Please design the lid for the service opening in the roof of a laboratory machine's cabinet. The roof is 1.5 mm sheet in brushed 304. The opening is 134 mm in x and 150 mm in y, with 6 mm corners. Take its centre, on the roof's upper face, as the datum. Four M3 nuts sit flush in the roof at x ±75, y ±83.

Liquid may be spilt on the roof, so the lid has to lap well over the edge. Somebody will lean a hand on it: count on 100 N in the middle. It comes off only for service. Stay within 85 mm of the centre in x and 95 mm in y. We need 60 a year.

The lid closes a hole and carries a hand, so a flat plate is enough; to keep spills out it also has a gasket, which isn't drawn. It is laser-cut from the same 1.5 mm 304 as the roof, which matches its look and needs no second stock.

At 162 x 178 mm it laps the opening by 14 mm on every side. The screws sit near the middle of that lap, 8 mm outside the opening and 6 mm from the lid's edge. Four 3.4 mm holes at 150 x 166 mm give the M3 screws 0.2 mm a side.

Bare sheet on bare sheet would leave a fine gap between the screws, and a gap of 0.1 mm can draw water in much further than the 14 mm lap, to drip into the cabinet. So a gasket of soft closed-cell EPDM, 2 mm thick, is stuck under the whole lap: 162 x 178 mm outside, 134 x 150 mm inside, with 3 mm holes that close round the four screws. Tighten the screws until it is squeezed to about 1 mm; at M3 x 6 they then reach 6 - 1.5 - 1 = 3.5 mm into roof and nut.

For the hand, take the lid as a beam 150 wide that bears on the gasket at mid-lap, so over 148 mm: 100 x 148 / 4 = 3,700 N mm on a section modulus of 56 mm³, or 66 MPa. That is well under 304's yield of about 205 MPa, so it needs no folded rim. The corners are rounded to 3 mm.

The model, in OpenSCAD:

```openscad
// Roof cover. The gasket stuck under its lap, 2 mm soft EPDM, isn't drawn.

$fn = 96;

CLEAR_3 = 3.4;
SHEET = 1.5;
ROOF_COVER = [162, 178];
COVER_INSET = 6;
CORNER_R = 3;
eps = 0.01;

SIDES = [-1, 1];

function corners(width, height) =
    [for (i = SIDES, k = SIDES) [i * width / 2, k * height / 2]];

function cover_screws(size) =
    corners(size[0] - 2 * COVER_INSET, size[1] - 2 * COVER_INSET);

module rounded_rectangle(size, r) {
    offset(r = r)
        square([size[0] - 2 * r, size[1] - 2 * r], center = true);
}

module holes(places, d, depth) {
    for (at = places)
        translate([at[0], at[1], -eps])
            cylinder(d = d, h = depth + 2 * eps);
}

module roof_cover(size) {
    difference() {
        linear_extrude(height = SHEET)
            rounded_rectangle(size, CORNER_R);
        holes(cover_screws(size), CLEAR_3, SHEET);
    }
}

roof_cover(ROOF_COVER);
```
